Design the pivot pin for the fingers of a robot gripper, which has four, making 3,200 a year. Measured from the finger's middle plane, the finger is 30 mm thick to each side with a 16 mm reamed hole; a link lies on either side from 30.6 to 43.3 mm, turning on bronze bushes with 16.04 mm bores, 12 mm long. The links must stay free to turn once everything is fastened. Each link loads the pin with up to 2 kN across its axis, in coolant and iron dust. A wide M8 washer, 24 mm across, and an M8 screw are available to retain one end, and both ends can be reached at assembly.

Across the finger's face the bending moment is about 2 kN × 7 mm = 14 N m. At a 16 mm diameter with an M8 thread inside, that is some 37 MPa. Wear in the bushes matters more, at 2,000 / (16 × 12) = 10 MPa, so I use quenched and tempered 42CrMo4, turned and left bright.

The shank is 15.98 mm across, a sliding fit in the finger. It is 87.2 mm long, so the head and the washer stand at 43.6 mm, 0.3 mm outside each link. The screw tightens the washer against the pin's end and never pinches the links.

A 24 mm head, 4 mm thick, matches the washer. The M8 thread is 18 mm deep.

The pin is free in the finger and the bushes, so with a smooth round head it would turn with the screw, which then couldn't be tightened or undone reliably. The head therefore has two milled flats, 21 mm across, for a spanner. Even there it reaches (21 - 16.04) / 2 = 2.5 mm past the bush's bore, and keeps the link on.

CAD program (CadQuery, mm):

```python
"""Finger pin."""

import cadquery as cq

PITCH = 1.25
CORE_HOLE = 6.8
LINK_SHEET = 12.7
FINGER_HALF = 30
LINK_PIN = 16
FINGER_GRIP = FINGER_HALF + LINK_SHEET + 0.9
HEAD_FLATS = 21  # across the head, for a spanner that holds the pin while its screw is turned


def pin_shape(grip, edge=0.5):
    """The turned pin, with a lead-in chamfer on every edge."""
    r, head, top = (LINK_PIN - 0.02) / 2, 24 / 2, grip + 4
    return (
        cq.Workplane("XZ")
        .polyline([
            (0, -grip),
            (r - edge, -grip),
            (r, -grip + edge),
            (r, grip),
            (head - edge, grip),
            (head, grip + edge),
            (head, top - edge),
            (head - edge, top),
            (0, top),
        ])
        .close()
        .revolve(360, (0, 0, 0), (0, 1, 0))
    )


def pin_thread(grip, size=8, depth=18):
    """The tapped hole in the end of the pin, with its core hole running on to a drill point."""
    drilled = depth + 3 * PITCH
    return (
        cq.Workplane("XZ", origin=(0, 0, -grip))
        .polyline([
            (0, 0),
            (size / 2, 0),
            (size / 2, depth),
            (CORE_HOLE / 2, depth),
            (CORE_HOLE / 2, drilled),
            (0, drilled + 0.3 * CORE_HOLE),
        ])
        .close()
        .revolve(360, (0, 0, 0), (0, 1, 0))
    )


def pin_flats(grip, height=2):
    x = (HEAD_FLATS + height) / 2
    return (
        cq.Workplane("XY", origin=(0, 0, grip + 2))
        .pushPoints([(x, 0), (-x, 0)])
        .box(height, 14, 6)
    )


result = pin_shape(FINGER_GRIP).cut(pin_flats(FINGER_GRIP)).cut(pin_thread(FINGER_GRIP))
```
